This tray seats a 96-well polypropylene deep well plate on a shaker's heated platform and carries heat into it at 37 to 95 °C. Taking the centre of the platform's top as origin, an M3 x 7 screw with a 5.6 x 2.4 mm head enters a 6 mm deep thread there, and four lugs, 8.3 wide, 2.5 high and rounded R3.5 inside, reach in to y ±34.5 at x ±35; the 12 x 8 wells, centred there at 9 mm pitch, have 110 degree conical bottoms, some sharp, in a block 108.8 x 72.8, and 1 mm ribs between them, starting 1 mm above the tips, join a skirt 123 x 81 inside, with 20 mm of open height. Plates arrive 1 mm off centre, shaking puts 41 N sideways on the tray, the plate and its latches press down with up to 88 N, and 1,000 a year are needed, at 150 g or less.

Heat flow and the 150 g limit point to aluminium; the same tray in copper would weigh about 400 g. It is milled from 6061-T6 plate, underside first, then the whole top on a vacuum plate, so that nothing grips a finger.

Each well sits in a 110 degree cone, with a dimple 0.3 mm below a sharp tip so that the flanks bear. A wall carries heat up beside the outer wells, and 36 slots, 3.4 mm wide, let the ribs through. The wall stays 0.8 mm off the wells, because the hot plate grows about 0.5 mm at each end. Bevels of 0.9 mm bring a plate that is off centre to within 0.8 mm.

Notches 8.7 mm wide and 3 mm high clear the lugs by 0.2 mm a side. The screw head sits in a 6 mm counterbore where the four middle seats meet; the 2 mm floor under it leaves 5 mm of screw in the thread.

CAD program (CadQuery, mm):

```python
"""Adapter."""

from math import hypot, radians, tan
import cadquery as cq

LENGTH, WIDTH, HEIGHT, CORNER_R = 114, 78, 17.6, 4
LAND_INSET, LAND_H = 2, 1.5  # contact land on the heated platform
PITCH, COLUMNS, ROWS = 9, 12, 8
SEAT_D, SEAT_SLOPE, RIM_Z, RIDGE_R = 12, 35, 6.6, 0.5
DIMPLE_D = 3.2  # room for the tip of the well, so that its cone bears first
DIMPLE_POINT, TIP_GAP = 118, 0.3  # drilled this far below a fully sharp tip
HOLLOW_D = 12.7
RELIEF_R, RELIEF_OFFSET, BLEND_R = 2.5, 3.7, 1.5  # room in each post for the corner of a square well
SLOT_W, SLOT_DEPTH, SLOT_Z = 3.4, 3.2, 2.4
LEAD_IN, POST_LEAD_IN = 1, 2
BEVEL = 0.9  # leaves a narrow flat in place of a knife edge
NOTCH_W, NOTCH_DEPTH, NOTCH_H, NOTCH_R = 8.7, 4.8, 3, 3.5
NOTCH_SPAN = 70
CBORE_D = 6
HOLE_D, CBORE_Z = 3.4, 2
SLOPE = tan(radians(SEAT_SLOPE))
APEX_Z = RIM_Z - SEAT_D / 2 * SLOPE
DIMPLE_Z = APEX_Z - TIP_GAP  # lowest point of a seat
SPAN_X, SPAN_Y = (COLUMNS - 1) * PITCH, (ROWS - 1) * PITCH


def seat_cut():
    """A cone with a dimple at its tip, wide enough to run into its neighbours."""
    r = SEAT_D / 2 + 2 * RIDGE_R
    shoulder = DIMPLE_Z + DIMPLE_D / 2 / tan(radians(DIMPLE_POINT / 2))
    cone = (
        cq.Workplane("XZ")
        .polyline([(0, DIMPLE_Z), (DIMPLE_D / 2, shoulder), (DIMPLE_D / 2, APEX_Z + DIMPLE_D / 2 * SLOPE),
                   (r, APEX_Z + r * SLOPE), (0, APEX_Z + r * SLOPE)])
        .close()
        .revolve(360, (0, 0, 0), (0, 1, 0))
    )
    return cone.val()


def slot_cut(lead_in):
    """A round-ended slot with a 45 degree mouth, centred on the wall's outer face."""
    mouth = SLOT_W / 2 + lead_in
    flare = (
        cq.Workplane("XZ")
        .polyline([(0, HEIGHT - mouth), (mouth, HEIGHT), (-mouth, HEIGHT)])
        .close()
        .extrude(SLOT_DEPTH, both=True)
    )
    slot = (
        cq.Workplane("XY", origin=(0, 0, SLOT_Z))
        .slot2D(2 * SLOT_DEPTH, SLOT_W, 90)
        .extrude(HEIGHT - SLOT_Z)
        .union(flare)
    )
    return slot.val()


def at_relief(edge):
    """Whether an upright edge lies where a relief meets the hollow of a corner well."""
    centre = edge.Center()
    x, y = abs(centre.x) - SPAN_X / 2, abs(centre.y) - SPAN_Y / 2
    return min(x, y) > 1 and hypot(x, y) < HOLLOW_D / 2 + 0.01


def wall():
    """Hollowed round each outer well, relieved in the corners and bevelled inside."""
    plan = (
        cq.Sketch()
        .rect(LENGTH, WIDTH)
        .vertices()
        .fillet(CORNER_R)
        .reset()
        .rect(SPAN_X, SPAN_Y, mode="s")
        .rarray(PITCH, PITCH, COLUMNS, ROWS)
        .circle(HOLLOW_D / 2, mode="s")
        .reset()
        .rarray(SPAN_X + 2 * RELIEF_OFFSET, SPAN_Y + 2 * RELIEF_OFFSET, 2, 2)
        .circle(RELIEF_R, mode="s")
        .reset()
        .clean()
    )
    ring = (
        cq.Workplane("XY", origin=(0, 0, RIM_Z))
        .placeSketch(plan)
        .extrude(HEIGHT - RIM_Z)
        .edges("|Z")
        .filter(at_relief)
        .fillet(BLEND_R)
    )
    inner_edges = ring.faces(">Z").val().innerWires()[0].Edges()
    return ring.newObject(inner_edges).chamfer(BEVEL)


# Floor with 96 seats and rounded ridges, and the wall round it
seat = seat_cut()
above_rim = (
    cq.Workplane("XY")
    .box(2 * LENGTH, 2 * WIDTH, HEIGHT, centered=(True, True, False))
    .translate((0, 0, RIM_Z))
)
adapter = (
    cq.Workplane("XY")
    .rect(LENGTH, WIDTH)
    .extrude(RIM_Z + RIDGE_R - LAND_H)
    .edges("|Z")
    .fillet(CORNER_R)
    .translate((0, 0, LAND_H))
    .rarray(PITCH, PITCH, COLUMNS, ROWS)
    .cutEach(lambda loc: seat.moved(loc), True)
    .edges("%HYPERBOLA")
    .fillet(RIDGE_R)
    .cut(above_rim)
    .union(wall())
)

# Slots part the wall into 4 posts to grip, and 32 slender fingers that yield at 26 N on a tip
finger_slot, post_slot = slot_cut(LEAD_IN), slot_cut(POST_LEAD_IN)
for slots, across, turn in ((COLUMNS - 1, WIDTH, 0), (ROWS - 1, LENGTH, 90)):
    side = cq.Location((0, 0, 0), (0, 0, 1), turn)
    adapter = (
        adapter
        .rarray(PITCH, across, slots - 2, 2)
        .cutEach(lambda loc: finger_slot.moved(side * loc), True)
        .rarray((slots - 1) * PITCH, across, 2, 2)
        .cutEach(lambda loc: post_slot.moved(side * loc), True)
    )

# Contact land, lug notches and screw seat
land = (
    cq.Workplane("XY")
    .rect(LENGTH - 2 * LAND_INSET, WIDTH - 2 * LAND_INSET)
    .extrude(LAND_H)
    .edges("|Z")
    .fillet(CORNER_R)
)
notches = (
    cq.Workplane("XY")
    .rarray(NOTCH_SPAN, WIDTH, 2, 2)
    .rect(NOTCH_W, 2 * NOTCH_DEPTH)
    .extrude(NOTCH_H)
    .edges("|Z")
    .fillet(NOTCH_R)
)
screw_hole = cq.Workplane("XY").circle(HOLE_D / 2).extrude(RIM_Z)
screw_seat = cq.Workplane("XY", origin=(0, 0, CBORE_Z)).circle(CBORE_D / 2).extrude(RIM_Z - CBORE_Z)

result = adapter.union(land).cut(notches).cut(screw_hole).cut(screw_seat)
```
